A drone's plastic spray tank hangs by studs through its roof. Inside, under each quarter of the roof, something stiff must spread that load. That is your part: 800 a year.

Datum: centre of the roof, x and y level. For one quarter (the others are mirrored):
- M8 studs at (70.4, 214.4) and (200, 225) carry 270 N each at 2 g. One at (150, 214.4) only clamps. The two that carry are tightened to 3 N m.
- The roof is 5 mm HDPE. The side wall's inner face is at x = 285, the end wall's at y = 240.
- A 2 mm gasket of your outline lies between part and roof.
- Each stud ends below in a closed nut, 13 across flats and 16 high, so that no thread meets the liquid.

The way in is the drain, a round opening of 86 mm. The filler is wider, 98 mm, but lies out in a spout at the front. The part stays in farm chemicals for life and can't be inspected easily.

The roof is soft and the walls are stiff, so the part should bring the load to the walls. It must also pass the drain and never corrode.

I laser it from 5 mm 316 stainless. The closed nuts are welded over its holes, and it is then pickled, to clear the welds' heat tint, and passivated. The outline starts as a strip 21 wide under the two inner studs, then slants out to the corner. There it ends 5 mm from the end wall and 8 from the side wall.

It is 219 long and 31 across its widest points. With nuts on, it is 21 mm thick, so it goes endways through the 86 mm drain. One bar along the whole end wall would be much harder to turn inside.

The bar spreads 540 N over about 4,400 mm², or 0.12 MPa on the roof. Tightening presses harder, and mostly close round each stud: at 3 N m an M8 pulls about 1.9 kN. The outer stud has only a 24 mm washer above the roof, some 390 mm² round its hole. There 1.9 kN and the 270 N make up to 5.6 MPa. HDPE bears some 6 MPa for years, so it holds, but with little to spare: no stud may be tightened beyond 3 N m. Holes are 9 mm and corners have a 5 mm radius, kind to the gasket. Being flat, one outline serves all four quarters: turned over, it is its own mirror image. The nuts then make two hands of it: half the bars get them on one face, half on the other.

The model, in OpenSCAD:

```openscad
// Backing bar.
// Inside the tank, along an end wall and out to the corner: the roof rests on it. Three cap nuts are welded under it all round, so no thread leads to the liquid.
// x and y run from the centre of the roof; z = 0 lies halfway through the bar, and z points up.

$fn = 96;
eps = 0.01;

ARMS = 8;
ARM_ANGLE = 360 / ARMS * 1.5;
CLEAR_8 = 9;  // M8 clearance hole
BEAM_BOLT = [225, 17];  // along and across the arm
OUTER_HANGER = [200, 225];  // close to the tank's end walls, which bring up the load
TANK_STRAP_SCREW_X = 150;
BACKING_PLAN = [[58, 204], [160, 204], [277, 223], [277, 235], [185, 235], [150, 225], [58, 225]];  // under each quarter of the roof
BACKING_T = 5;
BACKING_CORNER = 5;

function turned(p, angle) = [
    p.x * cos(angle) - p.y * sin(angle),
    p.x * sin(angle) + p.y * cos(angle)
];

INNER_HANGER = turned(BEAM_BOLT, ARM_ANGLE);  // the stud nearest the middle, under a bolt of the frame
STRAP_SCREW = [TANK_STRAP_SCREW_X, INNER_HANGER.y];
BACKING_HOLES = [INNER_HANGER, STRAP_SCREW, OUTER_HANGER];

// Rounds the outer corners, then the inner ones.
module rounded(r) {
    offset(r = -r) offset(delta = r)
        offset(r = r) offset(delta = -r)
            children();
}

module backing(thick) {
    difference() {
        linear_extrude(height = thick, center = true)
            rounded(BACKING_CORNER)
                polygon(BACKING_PLAN);
        for (p = BACKING_HOLES)
            translate(p)
                cylinder(d = CLEAR_8, h = thick + 2 * eps, center = true);
    }
}

backing(BACKING_T);
```
